A water monitor turns on the roof of a robot, over a hole that also passes its cables. Something must keep spray and grit out of the gap between turntable and roof.

- Roof: flat painted steel with a 140 mm hole, centred on the turning axis.
- Turntable: a flat steel disc, 152 across with an arm on one side, its underside 4 mm above the roof.
- It turns up to 120° each way at 12° a second, and its small motor has little torque to spare.
- Bearings below hold the gap; the seal carries no load.
- Hot air, water and foam solution.
- It must go in before the turntable is fitted.
- Ten a year, so no mould.

A moulded lip would need tooling, and a bare rubber ring would drag on the disc. A flat ring of greased felt does neither. It is cut from 5 mm sheet and glued to the roof.

The 4 mm gap squeezes it by a fifth, enough to follow small unevenness in roof and disc. The bore is 142, so the ring keeps 1 mm back from the edge of the hole. The outside is 156, which leaves 2 mm standing beyond the disc as a wiper against grit. Contact is then a band 5 mm wide, 7 under the arm, and friction stays low.

It sheds spray but would not hold standing water. Grease has to be renewed when the turntable is off.

The part in build123d (millimetres):

```python
"""Roof seal. A greased felt ring that the turntable squeezes by a fifth."""

from build123d import *

ROOF_HOLE = 140
ROOF_SEAL_T = 5
TURNTABLE_D = 152
CUT = Mode.SUBTRACT
ON_BASE = (Align.CENTER, Align.CENTER, Align.MIN)


def rod(d, z0, z1, at=((0, 0),), plane=Plane.XY, mode=Mode.ADD):
    """Round bosses, or with mode=CUT holes, from z0 to z1 over a plane."""
    with Locations(*[plane.location * Pos(*p, min(z0, z1)) for p in at]):
        Cylinder(d / 2, abs(z1 - z0), align=ON_BASE, mode=mode)


def pierce(d, at, plane=Plane.XY, span=(-1, 13)):
    rod(d, *span, at, plane, CUT)


with BuildPart() as seal:
    rod(TURNTABLE_D + 4, 0, ROOF_SEAL_T)
    pierce(ROOF_HOLE + 2, [(0, 0)])

result = seal.part
```
